This is the left side of a mower's electrical box, 340 mm long; 400 a year. The box weighs about 19 kg with its batteries and rides on a shaking deck.

Coordinates run rearward and up from the front bottom corner. Behind the front 234 mm, up to a shelf at 139 mm, is an alternator's bay, which needs air. The lid's outer face is level at 260 mm as far back as 221, then falls at 29°.

- Lid screws, M4: (30, 246), (188, 246), (249, 228), (321, 189)
- Inner tray, M4: (35, 150); battery strap, M4: (271, 134)
- Charging socket, body 27.6 × 19.6 mm: (242, 199), with M4 screws 20 mm to each side
- Two 12 mm conduits in 15 mm grommets: (122, 163), (151, 163)
- Deck holes for M8, 13 mm outside the wall: 45, 170 and 295 back

Front, shelf and rear panels are welded to the inner face.

One laser-cut blank of 1.9 mm DC01 holds every opening, so no drilling jig is needed. It welds to the other panels and is powder-coated with them.

The single fold is a foot at the bottom, 27 mm wide and turned outward. There the three deck bolts can be reached with the box closed, and they take no room from the batteries. Its outer corners are rounded by 10 mm.

For the alternator I cut 123 holes of 8 mm, staggered at 18 mm pitch, between 17 and 125 mm above the deck. They give 62 cm² of opening and leave a stiff web between them.

The top edge follows the lid 3.5 mm under its outer face, which clears the lid's inside bends. The lid screws get 5.4 mm holes for pressed-in M4 nuts, since 1.9 mm of sheet is too thin to tap. Tray, strap and socket screws pass through 4.5 mm holes.

The part in build123d (millimetres):

```python
"""Left wall. x runs rearward and z up. The front bottom corner, from which the brief measures, is at x = 75, z = 175; the outer face is at y = -160."""

from math import cos, radians, sin, tan
from build123d import *

THIN = 1.52
MEDIUM = 1.9
BOX_R = 2
CLEAR = {3: 3.4, 4: 4.5, 6: 6.6, 8: 9, 10: 11}
CLINCH_HOLE = 5.4
DECK_Z = 175
BOX_X, BOX_L, BOX_W, BOX_H = 75, 340, 320, 260
RIDGE_X = 296
SLOPE = 29
BOX_TOP, BOX_END, BOX_IN = DECK_Z + BOX_H, BOX_X + BOX_L, BOX_W / 2 - MEDIUM
FOOT_W, FOOT_BOLT_Y, FOOT_BOLT_X = 27, 173, (120, 245, 370)
LID_SCREW_DROP = 14
LID_SCREW_X = (105, 263)
LID_SCREW_S = (40, 122)
VENT_D, VENT_PITCH, VENT_FROM, VENT_ROWS, VENT_COLUMNS = 8, 18, (87, 192), 13, 10
FAN_AT, FAN_SCREWS, FAN_SLOTS = (134, 373), 71.5, 14  # 80 mm fan, in the right wall only
CONDUIT_X, CONDUIT_Z, CONDUIT_HOLE = (197, 226), 338, 15
SOCKET_AT, SOCKET_SCREWS, SOCKET_HOLE = (317, 374), 40, (28, 20)
TRAY_SCREW, STRAP_SCREW = (110, 325), (346, 309)
MIN = Align.MIN
MID = Align.CENTER
UP = (MID, MID, MIN)
SUB, KEEP = Mode.SUBTRACT, Mode.INTERSECT


def polar(r, angle):
    return r * cos(radians(angle)), r * sin(radians(angle))


def outline(points, plane=Plane.XY):
    """A polygon; a third number rounds that corner."""
    turn = sum(a[0] * b[1] - a[1] * b[0] for a, b in zip(points, [*points[1:], points[0]]))
    with BuildSketch(plane) as sketch:
        Polygon(*[p[:2] for p in (points if turn > 0 else points[::-1])], align=None)
        for p in points:
            if len(p) > 2 and p[2]:
                fillet(sketch.vertices().sort_by_distance((p[0], p[1], 0))[0], p[2])
    return sketch.sketch


def folded(points, t, r, plane):
    """The section of a folded sheet. The points run along one face, and the metal lies to their left."""
    points = [Vector(p) for p in points]
    ways = [(b - a).normalized() for a, b in zip(points, points[1:])]
    face, back = [], []
    for p, a, b in zip(points, [ways[0], *ways], [*ways, ways[-1]]):
        q = p + Vector(-a.Y - b.Y, a.X + b.X) * (t / (1 + a.dot(b)))
        turn = a.cross(b).Z
        radii = (0, 0) if abs(turn) < 1e-6 else (r + t, r) if turn > 0 else (r, r + t)
        face.append((p.X, p.Y, radii[0]))
        back.append((q.X, q.Y, radii[1]))
    return outline(face + back[::-1], plane)


def disc(d, z0, z1, at=((0, 0),), mode=Mode.ADD):
    """Upright cylinders from z0 to z1."""
    with Locations(*[(x, y, z0) for x, y in at]):
        Cylinder(d / 2, z1 - z0, align=UP, mode=mode)


SIDES = (-1, 1)


def on_slope(along, under=0):
    """(x, z) of a point that lies along the lid's slope from the ridge, and under its outer face."""
    a = radians(SLOPE)
    return RIDGE_X + along * cos(a) - under * sin(a), BOX_TOP - along * sin(a) - under * cos(a)


def under_slope(x, under):
    """The height at x of a line that runs under the slope's outer face."""
    return BOX_TOP - (x - RIDGE_X) * tan(radians(SLOPE)) - under / cos(radians(SLOPE))


WALL_DROP = THIN + BOX_R  # the walls end under the lid's bends, and the air from the right wall's fan leaves over them
LID_SCREWS = [(x, BOX_TOP - LID_SCREW_DROP) for x in LID_SCREW_X] + [on_slope(s, LID_SCREW_DROP) for s in LID_SCREW_S]
FAN_HOLES = [(FAN_AT[0] + a * FAN_SCREWS / 2, FAN_AT[1] + b * FAN_SCREWS / 2) for a in SIDES for b in SIDES]
SOCKET_HOLES = [(SOCKET_AT[0] + side * SOCKET_SCREWS / 2, SOCKET_AT[1]) for side in SIDES]


def fan_slot():
    with BuildSketch() as slot:
        with BuildLine():
            ThreePointArc(polar(11, -5.5), polar(22, 3), polar(32, 17))
            Line(polar(32, 17), polar(32, 27))
            ThreePointArc(polar(32, 27), polar(22, 13), polar(11, 5.5))
            Line(polar(11, 5.5), polar(11, -5.5))
        make_face()
    return slot.sketch


side = -1

y, tip, top = BOX_W / 2, BOX_W / 2 + FOOT_W, BOX_TOP - WALL_DROP
section = [(side * BOX_IN, BOX_TOP), (side * BOX_IN, DECK_Z), (side * tip, DECK_Z)][::side]
ridge = RIDGE_X - WALL_DROP * tan(radians(SLOPE / 2))
with BuildPart() as wall:
    extrude(folded(section, MEDIUM, BOX_R, Plane.YZ.offset(BOX_X)), BOX_L)
    fillet(wall.edges().filter_by(Axis.Z).group_by(Axis.Y)[0 if side < 0 else -1], 10)
    extrude(outline([(BOX_X, DECK_Z), (BOX_END, DECK_Z), (BOX_END, under_slope(BOX_END, WALL_DROP)), (ridge, top), (BOX_X, top)], Plane.XZ), tip, both=True, mode=KEEP)
    disc(CLEAR[8], DECK_Z, DECK_Z + MEDIUM, [(x, side * FOOT_BOLT_Y) for x in FOOT_BOLT_X], SUB)
    with BuildSketch(Plane.XZ):
        # vents beside the generator
        with Locations(*[(VENT_FROM[0] + VENT_PITCH * (k + (row + 1) % 2 / 2), VENT_FROM[1] + VENT_PITCH / 2 * row) for row in range(VENT_ROWS) for k in range(VENT_COLUMNS - (row + 1) % 2)]):
            Circle(VENT_D / 2)
        with Locations(*[(x, CONDUIT_Z) for x in CONDUIT_X]):
            Circle(CONDUIT_HOLE / 2)
        with Locations(*LID_SCREWS):
            Circle(CLINCH_HOLE / 2)
        with Locations(TRAY_SCREW, STRAP_SCREW, *(FAN_HOLES if side > 0 else SOCKET_HOLES)):
            Circle(CLEAR[4] / 2)
        if side > 0:
            with Locations(FAN_AT), PolarLocations(0, FAN_SLOTS):
                add(fan_slot())
        else:
            with Locations(SOCKET_AT):
                RectangleRounded(*SOCKET_HOLE, 3)
    extrude(amount=y, both=True, mode=SUB)

result = wall.part
```
